A drone's 3.66 kg battery is lowered by its handle into a bay, onto a plug that must not be pushed sideways. This part guides one corner of the pack, and 800 are needed a year. The pack measures 108 x 196 mm with 6 mm corner radii and is 102 mm high, and its lowest 16 mm taper in by 3 mm at each side and 8 mm at each end; the bay is 114 x 198 mm, between two side plates and two bulkheads. Seen from the bay's floor, the pack's underside rests at 27 mm, on a tray that ends 9 mm short of each bulkhead. The bulkheads are open from 9 mm inward of the side plates. The side plates have windows that start 6 mm from the bulkheads, between 25 and 99 mm above the floor. With the aircraft on its side, two guides share the pack's 36 N.

The gap to fill is uneven, 3 mm at the side plate and 1 mm at the bulkhead, so the guide is an angle with a hollow inner corner. Its 6.4 mm radius follows the pack with 0.4 mm of play. That leaves 2.6 mm of material at the side plate and about 0.9 mm at the edge of the bulkhead leg, where the bulkhead backs it. The side plate's window leaves the last 2 mm of the other leg unbacked, just where the pack bears, but 18 N on a 2 mm lever, spread over 57 mm of height, stress its 2.6 mm by only 0.6 MPa.

In plan it is 7 x 8 mm, so it stays on the bulkhead's rim and passes the end of the tray. At 110 mm high it stands on the floor for bonding and still reaches 83 mm up the pack. Between the pack's tapered foot and the guide's ramp, 57 mm of that are held with the 0.4 mm of play.

The last 10 mm open by 1.6 mm toward the side plate, to catch a pack that comes down askew. Neighbouring corners are mirror images, but turning the part end for end mirrors it too. With a ramp at both ends, one shape fits all four. PA12 slides well, and printing needs no mould for so small a part.

The model, in CadQuery:

```python
"""Battery guide. Stands on the floor and is bonded into a corner of the bay, which is its Z axis, so that the plug carries no load. It has a ramp at each end and fits any corner. z = 0 is at its middle, 55 mm above the bay's floor."""

import cadquery as cq

BEAM_T = 6
BEAM_L = 114
BULKHEAD_Y = (-98, 106)
BATTERY = (108, 196, 102)
BATTERY_CORNER = 6
GUIDE, GUIDE_PLAY, GUIDE_RAMP = (7, 8, 110), 0.4, (1.6, 10)
BAY_L = BULKHEAD_Y[1] - BULKHEAD_Y[0] - BEAM_T

(w, d, h), (flare, ramp) = GUIDE, GUIDE_RAMP
x, y = (BEAM_L - BATTERY[0]) / 2 + BATTERY_CORNER, (BAY_L - BATTERY[1]) / 2 + BATTERY_CORNER
r = BATTERY_CORNER + GUIDE_PLAY

outline = cq.Sketch().rect(2 * (w + r), 2 * (d + r)).vertices().fillet(r).reset()
sections = [
    outline.moved(cq.Location(cq.Vector(x - shift + w, y + d, z)))
    for z, shift in ((-h / 2, flare), (ramp - h / 2, 0), (h / 2 - ramp, 0), (h / 2, flare))
]
battery = cq.Workplane("XY").placeSketch(*sections).loft(ruled=True)

result = cq.Workplane("XY").box(w, d, h, centered=(False, False, True)).cut(battery)
```
